- Stiffens the thin steel floor of a receiver beside its 4.6 kg transformer, and ties the front and back plates together.
- Datum: floor top z 0; inner face of the front plate y 0; line of floor screws x 0.
- Floor: M3 screws come up from below at y 39, 144 and 249.
- Front and back plates: inner faces 287 mm apart; one M3 screw through each, at x 0, z 26.8.
- Room: transformer from x −14, heat-sink fins from x +14, wires above z 49.
- Load: half the transformer at five times its weight, 113 N at y 94.
- Dry indoor air, warm from the heat sink.
- One per set, 60,000 a year.

The screws arrive from outside the brace, so it must hold the threads itself. A channel pressed from 1.21 mm galvanised steel does that with five drawn M3 collars and no nuts.

The web is 42 mm high, under the wires, and both flanges are 14 mm wide and point toward the transformer. This section has a modulus of about 970 mm³. Taken as a beam between the end plates, 113 N × 94 × 193 / 287 gives 7.1 N·m, or about 7 N/mm², and bends it by only about 0.01 mm.

The long flanges stop 16 mm short of each end. That leaves the web free there for a tab, 16 mm high, which is bent the same way and meets the end plate squarely. All bends go to one side, which suits a progressive die.

CAD program (FreeCAD, mm):

```python
"""Brace, drawn at its place in the receiver: the brief's datum (x 0, y 0, z 0) is at x -78, y 31, z 19.21 here."""

import math

import FreeCAD as App
import Part
from FreeCAD import Vector

DEPTH = 320
FLOOR_Z = 18
SHEET_T, COVER_T = 1.21, 0.76  # 18 and 22 gauge
BEND_R = 1.5
COLLAR_H = 1.2
TRAY_FRONT = 31
TRAY_REAR = DEPTH - COVER_T - SHEET_T
DECK_Z = FLOOR_Z + SHEET_T
BRACE_X = -70
BRACE_H = 42
BRACE_W = 14
BRACE_SCREW_X, BRACE_SCREW_Y, BRACE_SCREW_Z = BRACE_X - 8, (70, 175, 280), 46
X, Y, Z = Vector(1, 0, 0), Vector(0, 1, 0), Vector(0, 0, 1)


def flange(t, corner, out, up, width, height, tip_r=2):
    """A square bend and its leg. corner: the middle of the line where the two outer faces would meet."""
    r, m = BEND_R + t, math.sqrt(0.5)
    along = out.cross(up)
    start = corner - along * (width / 2)

    def at(a, b):
        return start + out * a + up * b

    profile = Part.Wire(
        [
            Part.Arc(at(-r, 0), at(-r + r * m, r - r * m), at(0, r)).toShape(),
            Part.makePolygon([at(0, r), at(0, height), at(-t, height), at(-t, r)]),
            Part.Arc(at(-t, r), at(-r + BEND_R * m, r - BEND_R * m), at(-r, t)).toShape(),
            Part.makeLine(at(-r, t), at(-r, 0)),
        ]
    )
    leg = Part.Face(profile).extrude(along * width)
    tip_corners = [
        e
        for e in leg.Edges
        if abs((e.CenterOfMass - corner).dot(up) - height) < 1e-5 and abs(e.Length - t) < 1e-5
    ]
    return leg.makeFillet(tip_r, tip_corners)


def collars(body, t, way, points):
    """Collars tapped M3, drawn through the sheet from its face at these points; their thread is as long as a nut's."""
    for p in points:
        body = body.fuse(Part.makeCylinder(1.5 + t / 2, t + COLLAR_H, p, way))
        body = body.cut(Part.makeCylinder(1.5, t + COLLAR_H, p, way))
    return body


t, r, top = SHEET_T, BEND_R + SHEET_T, DECK_Z + BRACE_H
brace = Part.makeBox(
    t, TRAY_REAR - TRAY_FRONT - 2 * r, BRACE_H - 2 * r, Vector(BRACE_X - t, TRAY_FRONT + r, DECK_Z + r)
)
for z, way in ((DECK_Z, -Z), (top, Z)):
    brace = brace.fuse(
        flange(t, Vector(BRACE_X, (TRAY_FRONT + TRAY_REAR) / 2, z), way, -X, TRAY_REAR - TRAY_FRONT - 32, BRACE_W)
    )
for y, way in ((TRAY_FRONT, -Y), (TRAY_REAR, Y)):
    brace = brace.fuse(flange(t, Vector(BRACE_X, y, BRACE_SCREW_Z), way, -X, 16, BRACE_W))
    brace = collars(brace, t, -way, [Vector(BRACE_SCREW_X, y, BRACE_SCREW_Z)])
brace = collars(brace, t, Z, [Vector(BRACE_SCREW_X, y, DECK_Z) for y in BRACE_SCREW_Y])

result = brace.removeSplitter()
Part.show(result)
```
